The sliding surface between a slide's carriage and its rail, without grease and in carton dust.

- Datum: the track's axis, at the middle of the housing; y outward, z up.
- Track: round, hard-anodised aluminium, 10 mm nominal and 9.9 before coating. The rail joins it from below and inward, in the space below z -3.5 and inward of y -0.5.
- Housing: bore 12.6 mm, 28.4 mm long, open toward the rail. A window in its top, 5.1 mm along the track and 8.1 mm across, can hold the part in place.
- Load: 500 N, pressing the top of the part onto the track.
- Speed: up to 75 mm/s, but not under the full load. With 500 N on each of the carriage's four sleeves and a friction of about 0.25, the drive pushes with 500 N, and its dry nut then allows 9 mm/s all day, or 29 mm/s for a tenth of the time. At 75 mm/s it allows a push of 65 N all day, or 190 N for a tenth of the time, which means as much load on each sleeve.
- It must be replaceable by hand.
- Quantity: 2,400 a year.

Without grease the part has to be its own lubricant, so it is acetal, in a bearing grade. A thin, ribbed sleeve made 2,400 times a year is a moulding job.

The sleeve wraps 285° of the track, which holds the carriage against lift and leaves 75° open for the rail. The bore is 10.2 mm and the wall 1.2 mm. That wall is thin enough to squeeze the sleeve shut for fitting; a key, 4.9 x 7.6 mm and 0.8 mm high, then springs into the window and stops it sliding or turning.

Six channels, 0.25 mm deep, carry dust out at the ends. None lies under the load: the widest rib is on top, about 4.8 mm across. With a straight land of 24 mm it sees 500 / (24 x 4.8) = 4.3 MPa on average, and more at its crown because of the running play. Beyond the land the bore opens by 0.5° a side, so the ends don't dig into the track.

Dry acetal bears a pv of about 0.1 MPa m/s all day. Under the full load at 9 mm/s the rib sees 4.3 x 0.009 = 0.04, and 29 mm/s for a tenth of the time averages 0.012. At 75 mm/s, 65 N all day makes 65 / (24 x 4.8) x 0.075 = 0.04, and 190 N for a tenth of the time averages 0.012. The full load would make 4.3 x 0.075 = 0.32 there, three times too much to run all day, and the motor has only about 430 N at that speed, so full load and top speed must not meet, even in short moves.

The model, in FreeCAD:

```python
"""Liner. An open, ribbed sleeve. Its 500 N, a quarter of the carriage's load, presses the top rib with 14 MPa at the crown, and with twice that at one end where the rail sags.

It is squeezed shut to go in, and its key springs out into the window in the housing's top."""

import math
import FreeCAD as App
import Part
from FreeCAD import Vector

LEAD_IN, SMALL_LEAD_IN = 0.5, 0.3
TRACK_D = 10
HOUSING_H = 18
HOUSING_BORE = 12.6
LINER_L, LINER_PLAY, LINER_FROM, LINER_WRAP = 27.6, 0.2, -79, 285
LINER_LAND, LINER_DRAFT = 24, 0.5  # a straight land bears, and the open sleeve springs off its cores; the ends are eased
FLUTES, FLUTE_R, FLUTE_DEPTH = (-55, -20, 20, 55, 125, 160), 0.75, 0.25  # channels let grit and wear dust out; the widest rib lies under the load
KEY_L, KEY_W, KEY_H, KEY_RAMP = 4.9, 7.6, 0.8, 0.2

ORIGIN, AXIS = Vector(0, 0, 0), Vector(1, 0, 0)


def tan(degrees):
    return math.tan(math.radians(degrees))


def revolve(half, degrees):
    """Revolve a symmetric profile about the X axis, from +Y towards +Z; half lists the (x, radius) points of its +X half."""
    points = [Vector(x, r, 0) for x, r in half + [(-x, r) for x, r in reversed(half)]]
    return Part.Face(Part.makePolygon(points + points[:1])).revolve(ORIGIN, AXIS, degrees)


inner, outer = (TRACK_D + LINER_PLAY) / 2, HOUSING_BORE / 2

half_key = [(KEY_L / 2, (inner + outer) / 2), (KEY_L / 2, outer + KEY_H - KEY_RAMP), (KEY_L / 2 - 3 * KEY_RAMP, outer + KEY_H)]
key = revolve(half_key, 180)
key = key.common(Part.makeBox(LINER_L, KEY_W, HOUSING_H, Vector(-LINER_L / 2, -KEY_W / 2, -HOUSING_H / 2)))

# the sleeve's wall: land, eased end and lead-in
end = LINER_L / 2 - LEAD_IN
wide = inner + (end - LINER_LAND / 2) * tan(LINER_DRAFT)
half_wall = [(LINER_LAND / 2, inner), (end, wide), (LINER_L / 2, wide + SMALL_LEAD_IN), (LINER_L / 2, outer)]
sleeve = revolve(half_wall, LINER_WRAP).rotated(ORIGIN, AXIS, LINER_FROM)

# dirt channels, turned into place from the bottom of the bore
flute = Part.makeCylinder(FLUTE_R, LINER_L, Vector(-LINER_L / 2, 0, -(inner + FLUTE_DEPTH - FLUTE_R)), AXIS)
flutes = [flute.rotated(ORIGIN, AXIS, angle + 90) for angle in FLUTES]

liner = sleeve.fuse(key).cut(flutes).removeSplitter()

result = liner
Part.show(result)
```
